Front half of a battery console on an exercise machine. The datum is the display's centre on the front face, with x running down towards the user. The rear half meets it 20 mm behind the face, on an outline from x = −74 to 191 and 178 mm wide; four 2.9 mm tapping screws come from behind at (−50, ±58) and (104, ±73). A circuit board lies 10.5 mm behind the face on six such screws at (−32, ±56), (58, ±20) and (106, ±20). It carries a 50 × 91 mm display, seen through a 1 mm clear lens of 70 × 125 mm. Six rubber keys, 10 × 32 mm, come through at x = 76 and 90, y = −38, 0 and 38. A phone up to 75 mm wide should rest on the face without sliding off. Sweat drips on it; 20,000 a year.

Nearly everything hangs from this half, so I mould it in ABS with a 2.5 mm wall and put the bosses on its inner side, all drawn one way. No screw shows on the front.

Six bosses end 10.5 mm behind the face and set the board's height; four longer ones reach the seam for the case screws. A thin frame stands round the display with 0.4 mm of play and keeps it behind its 42 × 81 mm window. The lens is glued into a recess 1 mm deep, so its face lies flush. The key openings have 0.3 mm of play all round.

Below the keys the face steps up 15 mm into a ledge. A notch in it, 84 mm wide, takes the phone's lower edge and holds it sideways. A phone there covers the middle keys, part of the outer ones and most of the display, which I accept to keep the console short.

The face slopes about 35° towards the user, so in a closed notch some 7 ml of sweat would gather, up to 9 mm deep, before any ran off along the ledge. A phone 75 mm wide and 8 mm thick would leave room for only 1 to 2 ml, but its lower edge would stand in it just as deep. So a groove 6 mm wide at its floor runs through the middle of the ledge, level with the notch's floor and open to the slope below. A few drops may still cling along the notch's lower wall. The 2.5 mm wall is carried round the groove, so that nothing drains into the console.

The part in CadQuery (millimetres):

```python
"""Console top."""

import math
import cadquery as cq

SIDES = -1, 1
Z = cq.Vector(0, 0, 1)


def tan(angle):
    return math.tan(math.radians(angle))


WALL = 2.5
CONSOLE_SEAM = -20
CONSOLE = [(-78, 0, 200), (-62, -82, 24), (60, -90, 800), (178, -85, 30), (194, 0, 150), (178, 85, 30), (60, 90, 800), (-62, 82, 24)]
CONSOLE_SIDE = [(-90, -30, 0), (214, -30, 0), (144, 15, 6), (116, 15, 4), (114, 0, 1), (-90, 0, 0)]
WINDOW, LENS, KEY_PANEL, KEY_X, KEY_SIZE = (42, 81), (70, 125, 26), (32, 119), 83, (10, 32)
KEY_SEAM = 63
KEYS = [(KEY_X + x, y) for x in (-7, 7) for y in (-38, 0, 38)]
DISPLAY = -WINDOW[0] / 2 - 4, WINDOW[0] / 2 + 4, WINDOW[1] / 2 + 5
BOARD_TOP = -10.5
BOARD_SCREWS = [(x, s * y) for x, y in ((-32, 56), (58, 20), (106, 20)) for s in SIDES]
CASE_SCREWS = [(x, s * y) for x, y in ((-50, 58), (104, 73)) for s in SIDES]


def rounded(corners):
    """Straights from corner to corner, with an arc in each corner that has a radius."""
    points, edges, stops = [cq.Vector(x, y) for x, y, _ in corners], [], []
    for k, p in enumerate(points):
        a, b, r = (points[k - 1] - p).normalized(), (points[(k + 1) % len(points)] - p).normalized(), corners[k][-1]
        back = r / math.tan(a.getAngle(b) / 2) if r else 0
        stops.append((p + a * back, p + b * back, a * -1, r))
    for k, (start, end, heading, r) in enumerate(stops):
        if (start - stops[k - 1][1]).Length > 1e-4:
            edges.append(cq.Edge.makeLine(stops[k - 1][1], start))
        if r:
            edges.append(cq.Edge.makeTangentArc(start, heading, end))
    return cq.Wire.assembleEdges(edges)


def inset(corners, by):
    """An anticlockwise outline moved inward."""
    moved = []
    for before, (x, y, r), after in zip(corners[-1:] + corners, corners, corners[1:] + corners):
        a, b = cq.Vector(x - before[0], y - before[1]).normalized(), cq.Vector(after[0] - x, after[1] - y).normalized()
        shift = Z.cross(a + b) * (by / (1 + a.dot(b)))
        moved.append((x + shift.x, y + shift.y, r and max(r - math.copysign(by, a.cross(b).z), 0.5)))
    return moved


def oblong(x0, x1, half, r):
    return [(x0, -half, r), (x1, -half, r), (x1, half, r), (x0, half, r)]


def body(levels):
    """A solid through outlines at their heights."""
    wires = [rounded(corners).moved(cq.Location((0, 0, z))) for z, corners in levels.items()]
    return cq.Workplane(obj=cq.Solid.makeLoft(wires, True))


def drafted(corners, z0, z1, draft=1):
    """A block of this outline at z0, narrowing toward z1."""
    return body({z0: corners, z1: inset(corners, abs(z1 - z0) * tan(draft))})


def pegs(places, z0, z1, d, draft=0.55):
    """Round bosses or cored holes, d across at z0 and narrowing toward z1."""
    h = abs(z1 - z0)
    cones = [
        cq.Solid.makeCone(d / 2, d / 2 - h * tan(draft), h, cq.Vector(x, y, z0), cq.Vector(0, 0, math.copysign(1, z1 - z0)))
        for x, y in places
    ]
    return cq.Workplane(obj=cq.Compound.makeCompound(cones))


LENS_PLATE = oblong(-LENS[0] / 2, LENS[0] / 2, LENS[1] / 2, LENS[2])


def console_body(wall=0):
    plane = cq.Workplane("XZ", origin=(0, 100, 0))
    side = plane.newObject([rounded(inset(CONSOLE_SIDE, wall)).moved(plane.plane.location)]).toPending().extrude(200)
    return (
        body({CONSOLE_SEAM - bool(wall): inset(CONSOLE, wall), 16: inset(CONSOLE, 9 + wall)})
        .intersect(side)
        .cut(drafted(oblong(106, 130 + wall, 42 + wall, 4 + wall), 17, -wall, 2))
    )


def drain(wall=0):
    """The groove that lets sweat out of the phone's notch, 6 wide at its floor; with a wall, the room to keep clear of inside."""
    return drafted(oblong(125, 180, 3.6 + wall, 0), 17, -wall, 2)


display_frame = drafted(inset(oblong(*DISPLAY, 0), -1.9), -1, -6).cut(drafted(inset(oblong(*DISPLAY, 0), -0.4), -7, 0))  # it frames the display
bosses = (
    pegs(CASE_SCREWS, 14, CONSOLE_SEAM, 7)
    .union(pegs(BOARD_SCREWS, 0, BOARD_TOP, 6.4))
    .union(display_frame)
    .intersect(console_body(WALL / 2).union(console_body(WALL).translate((0, 0, -5))))
)

top = (
    console_body()
    .cut(drain())
    .cut(console_body(WALL).cut(drain(WALL)))
    .union(bosses)
    .cut(pegs(CASE_SCREWS, CONSOLE_SEAM, -WALL, 2.45, 0.25))
    .cut(pegs(BOARD_SCREWS, BOARD_TOP, -1.8, 2.4, 0.25))
    .cut(drafted(inset(LENS_PLATE, -0.2), 0.5, -1))
    .cut(drafted(oblong(KEY_X - KEY_PANEL[0] / 2, KEY_X + KEY_PANEL[0] / 2, KEY_PANEL[1] / 2, 3), 0.5, -0.6))
    .cut(drafted(oblong(-WINDOW[0] / 2, WINDOW[0] / 2, WINDOW[1] / 2, 1), 0, -3))
    .cut(drafted(oblong(KEY_SEAM - 0.6, KEY_SEAM + 0.6, 100, 0), 0.5, -0.6))
)

key_hole = drafted(oblong(-KEY_SIZE[0] / 2 - 0.3, KEY_SIZE[0] / 2 + 0.3, KEY_SIZE[1] / 2 + 0.3, 3.3), 0, -3)
for x, y in KEYS:
    top = top.cut(key_hole.translate((x, y, 0)))

recess = drafted([(150, -62, 3), (173, -58, 12), (183, 0, 120), (173, 58, 12), (150, 62, 3)], 16, -13)
result = top.cut(recess.cut(console_body().translate((0, 0, -0.9))))
```
